A conveyor stand needs a piece that ties each upright to the side beam lying on top of it, on their flush outer faces; 800 are needed a year. Measured from the point where the beam's top edge crosses the line of the upright's inner edge, the beam is 45 mm deep with its slot 22.5 mm down, and runs on at least 202 mm outward, while the upright is 90 mm wide, starts 45 mm down and has slots 22.5 and 67.5 mm outward. Both slots take double M8 nuts with threads 45 mm apart, and the belt's tension screw pushes the upright along the beam with 270 N, just below its top.

The joint has to keep a 90 mm upright square to a beam and pass 270 N between them. A flat plate on the flush faces does both, so I laser cut it from 6 mm 6061 sheet, with no bend and no tool.

It runs 180 mm along the beam and 135 mm down, which stays inside the 202 mm of beam. That leaves room for a double nut in each member. The push lies about 36 mm above the middle of the two M8 screws in the upright, so the upper one carries up to 135 + 270 × 36 / 45 = 351 N, which clamping friction holds easily.

The 9 mm holes lie on the slots' 45 mm pitch, four along the beam and four over the upright. Four take screws and the others are spare. The outer lower corner is cut off on a slope, since no slot lies behind it. All corners are rounded by 3 mm, because people walk past them.

The part in build123d (millimetres):

```python
"""Beam gusset, drawn upside down: from the point where the beam's top edge crosses the line of the upright's inner edge, X runs outward and Y down."""

from build123d import *

CLEARANCE = {2: 2.4, 3: 3.4, 4: 4.5, 5: 5.5, 6: 6.6, 8: 9, 10: 11}
GRID = 45
GUSSET_T = 6
CUT = Mode.SUBTRACT
GUSSETS = {
    "Corner gusset": ([(0, 0), (4, 0), (4, 2), (2, 4), (0, 4)], [(0, 4), (0, 4), (0, 2), (0, 2)]),
    "Tee gusset": ([(-3, 0), (3, 0), (3, 1), (1, 4), (-1, 4), (-3, 1)], [(-3, 3), (-1, 1), (-1, 1), (-1, 1)]),
    "Beam gusset": ([(0, 0), (4, 0), (4, 1), (2, 3), (0, 3)], [(0, 4), (0, 2), (0, 2)]),
}


def gusset_sketch(name):
    corners, rows = GUSSETS[name]
    with BuildSketch() as sketch:
        Polygon(*[(GRID * x, GRID * y) for x, y in corners], align=None)
        fillet(sketch.vertices(), 3)
        with Locations(*[(GRID * (i + 0.5), GRID * (j + 0.5)) for j, row in enumerate(rows) for i in range(*row)]):
            Circle(CLEARANCE[8] / 2, mode=CUT)
    return sketch.sketch


sketch = gusset_sketch("Beam gusset")
t = GUSSET_T

with BuildPart() as part:
    extrude(sketch, t)

result = part.part
```
